Each track sprocket of a 720 kg robot is carried by a keyed hub on a 45 mm shaft. Something must keep the hub from sliding off the shaft's end.

The hub's end face is 75 mm across with a 45 mm bore, chamfered 1 mm at both edges. The shaft stops 1 mm short of that face and has an M16 thread in its end; the bolt is secured with threadlocker. The hub's other end sits against a shoulder on the shaft. In a skid turn the sprocket can push outward with 5 kN.

The sprocket goes on later, over whatever you fit: its bush has a bore of 75.1 mm. Bolt head included, stay within 23 mm of the hub's face. Expect mud and water. Two per robot, 400 a year.

A plain disc under the M16 bolt does the job, laser-cut from S235, tumbled and powder coated.

Its diameter is 68 mm. That leaves 3.5 mm all round for the sprocket's bush to pass, and still covers a ring 10.5 mm wide on the hub's face. The 17 mm hole clears the bolt.

Thickness follows from bending. The hub pushes at the edge of its bore, 11.5 mm outside the bolt head's rim. The bolt's clamp of 10 kN makes that 115,000 N mm on a section 75 mm round and 8 mm thick, or about 143 MPa. The 5 kN push mostly relieves the shoulder behind the hub; even added in full it would bring about 215 MPa, still under the 235 MPa at which S235 yields. A 5 mm disc would see about 366 MPa from the clamp alone, and yield.

The 1 mm gap behind the disc makes sure that it clamps the hub and not the shaft. It also means that full M16 torque would dish it, so the bolt is tightened to about 10 kN and left to its threadlocker. Disc and bolt head together stand 18 mm out.

The part in CadQuery (millimetres):

```python
"""End plate."""

import cadquery as cq

END_PLATE_T = 8

outer = 68
inner = 17
height = END_PLATE_T

result = cq.Workplane("XY").circle(outer / 2).circle(inner / 2).extrude(height)
```
